A 1.5 hp motor's shaft turns at 1,750 rpm and carries 30 N m torque peaks, 600 N of side pull 27 mm in front of the mounting face and 400 N of thrust either way, holding the rotor within a 0.35 mm air gap. In front of that face it offers a 22.225 mm (+0/−0.013) end reaching 54 mm, for a 3/16 in square key 35 mm long; behind it come a 25 × 52 × 15 mm bearing from 12 to 27 mm, which takes the thrust, a rotor core of 31 mm bore from 77 to 162 mm, fitted from the rear, a 17 × 40 × 12 mm bearing from 240 to 252 mm, free to slide in its housing, and a plastic fan from 266 to 286 mm, its 15 mm bore flattened 6 mm from the axis. Yearly need is 20,000.

Bearings, rotor and fan slide on from the two ends, so the diameters fall both ways from a 32 mm land between front bearing and rotor. The shaft is turned from C45 bar, milled for keyseat and fan flat, then ground between centres so that all seats share one axis.

Side pull loads the rear bearing with 600 × 46.5 / 226.5 = 123 N. Bending peaks at the 24.5 mm relief under the front bearing's rear edge: 123 × 220 / 1,444 = 19 MPa, which is low for C45.

The front bearing sits between the 32 mm shoulder and a circlip groove. Thrust presses the groove's wall with 400 / 42.5 mm² = 9 MPa. The rear journal is 17.005 mm, with 16.8 mm behind it, so the bearing slides freely up to its seat.

The rotor seat is 31.06 mm for a shrink fit, which needs 30,000 / (0.12 × 2π × 15.5² × 85) = 2 MPa to hold the peak. The keyseat is 4.75 mm wide, so the 4.76 mm key stays in.

The part in OpenSCAD (millimetres):

```openscad
// Shaft.

$fn = 96;

SHAFT_D = 22.22;  // 0.875 -0.0005 in
SHAFT_TIP = 54;
SHAFT_SHOULDER = -3.2;
KEY = 25.4 * 3 / 16;
KEYSEAT_FLOOR = 8.45;
KEYSEAT_LONG = 45;
KEYSEAT = 4.75;
CHAMFER = 0.5;
RELIEF = 0.25;
FRONT_BEARING = [25, 52, 15];  // 6205
FRONT_BEARING_Z = -27;
REAR_BEARING = [17, 40, 12];
REAR_BEARING_Z = -252;
CORE_FRONT = -77;
CORE_LONG = 85;
CORE_REAR = CORE_FRONT - CORE_LONG;
ROTOR_BORE = 31;
ROTOR_FIT = 0.06;
FRONT_LAND = 32;
REAR_LAND = 22;
// both k5; the rear bearing slides up to its seat
FRONT_JOURNAL = 25.007;
REAR_JOURNAL = 17.005;
REAR_LEAD = 16.8;
CENTRE_D = 4.5;
CENTRE_DEEP = CENTRE_D / 2 / tan(30);
// DIN 471
BEARING_CLIP_GROOVE = 23.9;
BEARING_CLIP_SLOT = 1.3;
FAN_CLIP_GROOVE = 14.3;
FAN_CLIP_SLOT = 1.1;
FAN_Z = -266;
FAN_HIGH = 20;
FAN_SEAT = 15;
FAN_FLAT = 6;
FAN_PLAY = 0.2;
SHAFT_END = -289;
eps = 0.01;

// Diameter, where it ends, and the chamfers at its front and rear rims, from the drive end back.
shaft_steps = [
    [SHAFT_D, SHAFT_SHOULDER, CHAMFER, 0],
    [FRONT_JOURNAL, FRONT_BEARING_Z, CHAMFER, 0],
    [FRONT_LAND, CORE_FRONT, 0, 0],
    [ROTOR_BORE + ROTOR_FIT, CORE_REAR, 0, CHAMFER],
    [REAR_LAND, REAR_BEARING_Z + REAR_BEARING[2], 0, 0],
    [REAR_JOURNAL, REAR_BEARING_Z, 0, 0],
    [REAR_LEAD, FAN_Z, 0, 0],
    [FAN_SEAT, SHAFT_END, 0, CHAMFER]
];

// Circlip grooves and shoulder reliefs, from the drive end back: diameter, from, to.
front = FRONT_BEARING_Z + FRONT_BEARING[2];
rear = REAR_BEARING_Z + REAR_BEARING[2];
fan = FAN_Z - FAN_HIGH - FAN_PLAY;
wide = FAN_CLIP_SLOT;
shaft_grooves = [
    [BEARING_CLIP_GROOVE, front, front + BEARING_CLIP_SLOT],
    [FRONT_BEARING[0] - 2 * RELIEF, FRONT_BEARING_Z, FRONT_BEARING_Z + wide],
    [ROTOR_BORE - 2 * RELIEF, CORE_FRONT - wide, CORE_FRONT],
    [REAR_BEARING[0] - 2 * RELIEF, rear - wide, rear],
    [FAN_SEAT - 2 * RELIEF, FAN_Z - wide, FAN_Z],
    [FAN_CLIP_GROOVE, fan - wide, fan]
];

// Half section through the axis, with the centre drilled in each end.
module outline() {
    polygon([
        [0, SHAFT_TIP - CENTRE_DEEP],
        [CENTRE_D / 2, SHAFT_TIP],
        for (i = [0 : len(shaft_steps) - 1])
            let (
                step = shaft_steps[i],
                r = step[0] / 2,
                start = i == 0 ? SHAFT_TIP : shaft_steps[i - 1][1],
                end = step[1]
            )
            each [
                [r - step[2], start],
                [r, start - step[2]],
                [r, end + step[3]],
                [r - step[3], end]
            ],
        [CENTRE_D / 2, SHAFT_END],
        [0, SHAFT_END + CENTRE_DEEP]
    ]);
}

module groove(d, z0, z1) {
    polygon([[d / 2, z0], [ROTOR_BORE, z0], [ROTOR_BORE, z1], [d / 2, z1]]);
}

module keyseat() {
    hull()
        for (side = [-1, 1])
            translate([KEYSEAT_FLOOR, 0, SHAFT_TIP + side * (KEYSEAT_LONG - KEYSEAT / 2)])
                rotate([0, 90, 0])
                    cylinder(d = KEYSEAT, h = KEY);
}

// the flat that drives the fan
module fan_flat() {
    translate([FAN_FLAT, -FAN_SEAT / 2, FAN_Z])
        mirror([0, 0, 1])
            cube([4, FAN_SEAT, FAN_Z - SHAFT_END + eps]);
}

difference() {
    rotate_extrude()
        difference() {
            outline();
            for (g = shaft_grooves)
                groove(g[0], g[1], g[2]);
        }
    keyseat();
    fan_flat();
}
```
